In each fork of a pallet truck a lift crank turns on a fixed 25 mm pin held between two spars, whose inner faces are 138 mm apart. The hub is the crank's bearing housing: it takes a wrapped bush of 28 mm outside diameter and 30 mm length at each end, and the crank's plates, 55 mm thick together, sit round its middle. At the rated 2,000 kg the pin's load is 49 kN, and 69 kN if the hydraulic relief valve opens. The crank swings about 33° at each lift and should need no grease. We build 200 trucks a year, with two hubs in each.

Load enters at the middle and leaves through a bush at each end, so the hub is a short beam, and a plain thick tube is the natural shape. I saw it from S355, 48 mm outside, and drill and ream the 28 mm bore after the crank is welded on, because welding shrinks and bends it.

Length is 136 mm, which leaves 1 mm to each spar and sets the bushes as far apart as they can go, against tilting. Together they offer 2 × 30 × 25 mm, so 49 kN gives 33 MPa.

Bending settles the 10 mm wall. Each bush is centred 53 mm from the middle and the plates end at 27.5 mm, so the moment at the weld is 24.5 kN × 25.5 mm = 625 N·m. Over the tube's 9,600 mm³ that is 65 MPa, and 92 MPa at relief pressure, moderate for a weld that is loaded at every lift.

The model, in CadQuery:

```python
"""Crank hub."""

import cadquery as cq

WALL = 6
LUG = 15
CRANK_BUSH_D = 28
FORK_W = 180
SPAR_X = FORK_W / 2 - WALL - LUG / 2
CRANK_HUB_D = 48
CRANK_HUB_L = 2 * SPAR_X - LUG - 2


def make_round_bar(diameter, length, inside=0):
    """A length of bar or tube along x, about its middle."""
    bar = cq.Workplane("YZ").circle(diameter / 2)
    if inside:
        bar = bar.circle(inside / 2)
    return bar.extrude(length / 2, both=True)


result = make_round_bar(CRANK_HUB_D, CRANK_HUB_L, CRANK_BUSH_D)
```
